- Slides in an oil damper on a buggy's wheel and joins the piston to the lower eye.
- Datum: the lower end of the damper body. At full compression the piston's lower face is 44.5 above it.
- Below the body, a rubber stop round the rod (bore 5) must keep at least 5 of length when squeezed.
- The piston has an M4 thread right through its 5.5 thickness. The aluminium eye has an M4 thread 8.5 deep.
- The rod runs in a bronze guide with a bore of 5.05 and an O-ring of 4.8 x 1.5. At assembly its lower end is pushed through the ring from inside.
- Stroke 37; up to 350 N of push at the end of compression.
- The exposed length meets wet grass and grit.
- 160 a year.

A seal needs a hard, smooth surface, and ground shafting of 5 mm comes with one. Only the ends are turned and threaded. The length between the shoulders follows from full compression: 44.5 to the body's end plus 5 for the squeezed rubber, so 49.5.

The upper M4 end is 5.5 long and ends flush with the piston. The lower one is 7 long. Behind each thread a relief of 3 mm diameter lets the piece seat on its shoulder; there 350 N makes 50 MPa.

The lower end has to pass the O-ring without cutting it. A cone 1 long at 15° starts at 4.46, below the ring's 4.8, and its edges are polished round. The cone narrows the shoulder to 3.1 mm², so the eye sees about 113 MPa, which I accept. The steel is uncoated and relies on its oil film, so it must be wiped after wet days.

CAD program (OpenSCAD, mm):

```openscad
// Damper rod. Its lower end goes through the oiled seal on a cone, whose edges are polished round.
// z points up from the lower shoulder, which at full compression is 5 below the end of the damper body.

$fn = 96;

PISTON_T = 5.5;
ROD_L = 49.5; // between its shoulders
ROD_LEAD = 1; // lead-in for the rod seal, ISO 3601-2
ROD_LEAD_ANGLE = 15;
RELIEF = 1.5;
STUD_CHAMFER = 0.5;

nose = 2.5 - ROD_LEAD * tan(ROD_LEAD_ANGLE);

// The half section of a threaded end, from its tip to the relief at its shoulder.
function stud(d, shoulder, length) =
    let (
        tip = shoulder + length,
        relief = shoulder + sign(length) * RELIEF,
        core = d / 2 - 0.5
    )
    [
        [0, tip],
        [d / 2 - STUD_CHAMFER, tip],
        [d / 2, tip - sign(length) * STUD_CHAMFER],
        [d / 2, relief],
        [core, relief],
        [core, shoulder]
    ];

function reversed(points) = [for (i = [len(points) - 1 : -1 : 0]) points[i]];

rotate_extrude()
    polygon(concat(
        stud(4, 0, -7),
        [[nose, 0], [2.5, ROD_LEAD], [2.5, ROD_L]],
        reversed(stud(4, ROD_L, PISTON_T))
    ));
```
